Staff must see from the side that a robot is live. A strip of LEDs runs along each flank of its steel frame; this part covers the strip and spreads its light.

Datum: the LED strip's centre, on the frame's outer face.

- LED strip: 920 mm long, 12 mm wide, 3 mm thick.
- The part stands on spacers 10 mm off the frame, held by M4 screws at ±485 mm along and ±28 mm up and down.
- The frame's face behind it reaches from 39 mm below to 51 mm above; the deck lies on top of that.
- End covers leave 1,052 mm of length.
- Wiped down with wet cloths; knocked by trolleys now and then.
- 40 a year, two to a robot.

Opal acrylic scatters the light by itself, needs no coating and wipes clean. It is laser cut from 5 mm sheet, with no tool to pay for at 40 a year.

The panel is 1,034 × 98 mm, so it is longer than the strip and ends 9 mm short of each end cover. Its upper edge stays 2 mm below the deck.

Acrylic grows about 0.06 mm per degree more than steel over the 970 mm between the screws. The four holes are therefore 5.2 mm for M4 screws, which allows 1.2 mm in all, or about 20 degrees either way from the temperature at fitting. The corners have a 2 mm radius. A hard knock can crack it, and then four screws change it.

The part in build123d (millimetres):

```python
"""Side panel. The origin is the middle of its back face, 10 mm out from the brief's datum; X runs along the frame, Y up and Z outward."""

from functools import cache
from build123d import *

LIFT_D = 20
LIFT_AT = 150
LIFT_HEIGHT = 275
PANEL = 5
PANEL_HEIGHT = 98
PANEL_MIDDLE = 249
SIDE_PANEL_LENGTH = 1034
SIDE_SCREWS_AT = 485
PANEL_SCREWS_APART = 56


def span(size, middle=0):
    return middle - size / 2, middle + size / 2


def panel_screws(apart, z):
    return [Pos(x, y, z) for x in span(2 * apart) for y in span(PANEL_SCREWS_APART)]


@cache
def make_light_panel(length, apart, lifting=False):
    with BuildPart() as panel:
        with BuildSketch():
            RectangleRounded(length, PANEL_HEIGHT, 2)
            with Locations(panel_screws(apart, 0)):
                Circle(2.6, mode=Mode.SUBTRACT)
            if lifting:
                with Locations([(x, LIFT_HEIGHT - PANEL_MIDDLE) for x in span(2 * LIFT_AT)]):
                    Circle(LIFT_D / 2 + 1, mode=Mode.SUBTRACT)
        extrude(amount=PANEL)
    return panel.part


result = make_light_panel(SIDE_PANEL_LENGTH, SIDE_SCREWS_AT)
```
